A filter window closes the front of a telescope's inner tube. It needs a soft seat between glass and metal.

Interfaces:
- The aluminium frame has a recess of 191 mm diameter, 9 mm deep. Its floor is a flat ledge round an opening of 174 mm.
- The glass disc is 188 mm across, 6 mm thick and weighs 0.42 kg. Its face should lie level with the frame's front, within 0.5 mm.
- Nothing may reach into the 174 mm opening.

Conditions:
- The telescope tilts from level to upright, so the glass can pull sideways with its own weight, 4 N.
- From -15 to 50 °C, frame and glass change size by different amounts; the glass must not be strained.
- Sun and dew reach the part.

Quantity: 12 a year.

Glass on bare metal would rest on a few high spots and be strained as the frame grows and shrinks. A flat rubber ring spreads the weight and gives way sideways. EPDM stands up to sun and damp.

The ring is 3 mm thick, which with the 6 mm glass just fills the 9 mm recess. Its bore of 176 mm stays 1 mm back from the opening on each side, so it cannot show in the light path. The outside is 190 mm, which leaves 0.5 mm to the recess wall and lets the ring drop in flat.

The glass then rests on a band 6 mm wide. Its 4 N over about 3,400 mm² is next to nothing, so the rubber does not creep out. The ring is glued to the ledge and the glass to the ring, which holds both at any tilt without a clamp on the glass. It is cut by laser from sheet.

The model, in FreeCAD:

```python
"""Window bed, drawn at its station along the telescope's axis: the frame's ledge is at z = 449, its front at z = 458."""

import FreeCAD as App
import Part
from FreeCAD import Vector

BAFFLE_TOP = 458
WINDOW_D = 188
WINDOW_T = 6
BED_T = 3
WINDOW_CLEAR, WINDOW_SEAT, WINDOW_BED = WINDOW_D - 14, WINDOW_D + 3, BAFFLE_TOP - WINDOW_T - BED_T


def sleeve(inner, outer, low, high):
    base = Vector(0, 0, low)
    return Part.makeCylinder(outer / 2, high - low, base).cut(Part.makeCylinder(inner / 2, high - low, base))


bed = sleeve(WINDOW_CLEAR + 2, WINDOW_SEAT - 1, WINDOW_BED, WINDOW_BED + BED_T)

result = bed
Part.show(result)
```
